- Links two stages of a small planetary gearhead: three planets behind it drive it, and it drives the sun gear ahead. The same part serves in two places.
- Datum: front faces of the rear planets.
- Rear planets: on three hardened pins, 2.01 diameter, 4.5 from the axis, 120° apart.
- Sun gear ahead: stub 3.02 diameter, 1.9 long, coaxial; must not slip.
- Next planets ahead: their faces are 2.2 from the datum.
- Ring gear round it all: tooth tips on 13.1.
- No bearing supports it; the gears centre it.
- Torque 67 mN m stalled, and at worst 300 mN m for a moment, when the slide that the gearhead drives runs into its end at full speed; up to 2,500 rpm.
- Runs in grease.
- 1,000 a year.

Only 2.2 mm lies between the two rows of planets. The plate is 2 mm thick, which leaves 0.1 mm on each side and holds pins and sun stub over nearly the full room.

It is a plain disc of 42CrMo4, turned and reamed. The torque is small, at worst 300 / (3 × 4.5) = 22 N a pin, so the press fits choose the steel: a pin 0.01 mm oversize puts about 690 MPa round its hole where 0.8 mm of wall is left to the rim. Mild steel would yield and grip the pin less.

The 12.6 mm diameter clears the ring's teeth by 0.25 mm, so the plate can float and the three planets share the load. The centre hole is 3 mm, 0.02 mm under the sun's stub. The pin holes open to 2.3 mm on the planet side.

The part in CadQuery (millimetres):

```python
"""Carrier plate. z = 0 is its rear face, 0.1 ahead of the datum; z points ahead, toward the sun gear."""

import cadquery as cq

EDGE = 0.15  # chamfer on the rim and on the sun's side of the centre hole
MODULE = 0.3
SUN_TEETH = 15
PLANETS = 3
ORBIT = MODULE * SUN_TEETH
PIN_HOLE = 2
PIN_MOUTH = 2.3
CARRIER_D = 12.6
CARRIER_T = 2
SUN_STUB_D = 3

plate = (
    cq.Workplane("XY")
    .circle(CARRIER_D / 2)
    .extrude(CARRIER_T)
    .edges("%CIRCLE")
    .chamfer(EDGE)
    .faces(">Z")
    .workplane(origin=(0, 0, 0))
    .cskHole(SUN_STUB_D, SUN_STUB_D + 2 * EDGE, 90)
    .faces("<Z")
    .workplane(origin=(0, 0, 0))
    .polarArray(ORBIT, 0, 360, PLANETS)
    .cskHole(PIN_HOLE, PIN_MOUTH, 90)
)

result = plate
```
